- Carries most of the air valves of a bench machine inside its column, so that they can be piped on the bench and go in as one unit.
- Heights are from the bench top, widths from the column's middle.
- Column wall: flat inside, 142 mm between the side walls, 4 mm thick, with 5.5 mm holes at (37, 101), (37, 250) and (−37, 250).
- Valve manifold: 66 mm wide, 85 to 295 high, centred at 33. M4 threads in its back at 4 and 62, at heights 94 and 286.
- Fourteen logic elements, 17.2 mm high and 58 wide over their ears, with 3.4 mm holes 51 apart. Leave 25 mm free at height 212 for a lever valve.
- Equipment mass 2.2 kg. Oil mist.
- 60 a year.

A flat 5 mm plate in S235, laser-cut to 134 × 284 mm, leaves 4 mm on each side for sliding it into the column. The thickness comes from the threads: it gives M3 ten pitches and M5 six, so no loose nuts are needed inside the column.

Three M5 threads take screws from outside through the column's wall. The manifold's four M4 screws come from the wall side and are countersunk. Their 9 mm heads sink 2.5 mm into the plate, so the plate still lies flat on the wall. The two countersinks at 62 set the plate's width: at 132 mm their middles would be only 4 mm from its edge, and they would break out of it by 0.5 mm. At 134 mm, 0.5 mm of metal is left beside them.

The logic elements stand in one row, centred 37 mm to the other side of the middle, at 18 mm pitch. Between the fifth and sixth the pitch grows by 26 mm, which leaves 26.8 mm clear for the lever valve. That makes 28 M3 threads, tapped in a jig. Zinc plating stands up to the oil mist.

The part in OpenSCAD (millimetres):

```openscad
// Valve plate.

$fn = 48;
eps = 0.01;

CLEAR_4 = 4.5;
PLATE_T = 5;  // the valve plate inside the column; its width keeps metal beside the countersinks
PLATE_HALF = 67;
PLATE_Z = [34, 318];
PLATE_SCREWS = [[37, 101], [37, 250], [-37, 250]];
MANIFOLD_Y = 33;
VALVE_EARS = 29;
MANIFOLD_SCREWS = [for (y = [-VALVE_EARS, VALVE_EARS], z = [94, 286]) [y, z]];
LOGIC_Y = -37;
LOGIC_PITCH = 18;
LOGIC_EARS = 25.5;
LOGIC_GAP = 26;  // the gap in the row passes the lever valve
LOGIC = [
    "reset", "oscillator", "outer check", "inner check", "supply",
    "outer eject", "inner eject", "outer timer", "inner timer",
    "outer memory", "inner memory", "outer delay", "inner delay", "pedal"
];
LOGIC_ROWS = [for (k = [0 : len(LOGIC) - 1]) 306 - LOGIC_PITCH * k - (k > 4 ? LOGIC_GAP : 0)];


module oblong(u0, u1, v0, v1, r) {
    translate([u0 + r, v0 + r])
        offset(r = r)
            square([u1 - u0 - 2 * r, v1 - v0 - 2 * r]);
}

module front(x0, x1) {
    translate([x0, 0, 0])
        rotate([90, 0, 90])
            linear_extrude(x1 - x0)
                children();
}

module holes(points, d) {
    for (p = points)
        translate(p)
            circle(d = d);
}

// Holes for countersunk screws to ISO 10642.
module sunk(points, size, clear, depth) {
    head = 2.24 * size;
    for (p = points)
        translate([0, p[0], p[1]])
            rotate([0, -90, 0])
                rotate_extrude()
                    polygon([
                        [0, -eps],
                        [head / 2 + eps, -eps],
                        [clear / 2, (head - clear) / 2],
                        [clear / 2, depth + eps],
                        [0, depth + eps]
                    ]);
}

// Drawn about its face on the column.
module valve_plate() {
    t = PLATE_T;
    difference() {
        front(-t, 0)
            difference() {
                oblong(-PLATE_HALF, PLATE_HALF, PLATE_Z[0], PLATE_Z[1], 3);
                holes(PLATE_SCREWS, 5);
                holes([for (y = [-LOGIC_EARS, LOGIC_EARS], z = LOGIC_ROWS) [LOGIC_Y + y, z]], 3);
            }
        sunk([for (p = MANIFOLD_SCREWS) [MANIFOLD_Y + p[0], p[1]]], 4, CLEAR_4, t);
    }
}

valve_plate();
```
